The stud ends the swing of a toy's hand lever. It is fixed in the lever and runs in a window of the plate beside it.

From the lever's front face, which is the datum: the lever is 1.5 mm thick behind it, with a 3.1 mm hole. The plate lies from 0.3 to 1.8 mm in front. At both ends of the swing the window's edge is 2 mm from the stud's axis. Nothing should stand proud of the plate, where fingers go.

Behind the lever, 0.3 mm off, moves an arm whose round end, 4 mm in radius, is centred 6.5 mm from the stud's axis.

A child pushes the lever against the stop with 10 N, 98 mm from the pivot; the stud is 12.5 mm from it. 50,000 a year.

The push reaches the stud as 10 x 98 / 12.5 = 78 N. A solid stud of C10C, cold headed, takes that easily: a 3 mm shank carries 78 / 7.1 = 11 MPa in shear.

The front is a collar, 4 mm across, so it meets the window's edges just where the swing should end. It is 1.8 mm high: it crosses the gap and the plate and finishes flush, with a 0.3 mm chamfer for the fingers. The collar also gives the lever a shoulder to be riveted against.

The shank passes through the lever, and its tail is spread behind it to 4.3 mm, 0.9 mm high with a rounded edge. That is wide enough to hold in the 3.1 mm hole, and still passes the arm's round end with 0.3 mm to spare.

CAD program (CadQuery, mm):

```python
"""Furrow stop stud."""

import cadquery as cq

T = 1.5  # sheet of frame, levers and arms
PLAY = 0.3  # between painted sheets that turn on each other
LAYER = T + PLAY
SPREAD = 1.3
STOP_D = 4
STUD_EDGE = 0.3
STUD_TAIL = 0.9
FURROW_STOP_SHANK = 3
shank = FURROW_STOP_SHANK

stud = (
    cq.Workplane("XY", origin=(0, 0, -T - STUD_TAIL))
    .circle((shank + SPREAD) / 2)
    .extrude(STUD_TAIL)
    .faces(">Z")
    .workplane()
    .circle(shank / 2)
    .extrude(T)
    .faces(">Z")
    .workplane()
    .circle(STOP_D / 2)
    .extrude(LAYER)
)
stud = stud.faces(">Z").edges().chamfer(STUD_EDGE)
stud = stud.faces("<Z").edges().fillet(0.5)

result = stud
```
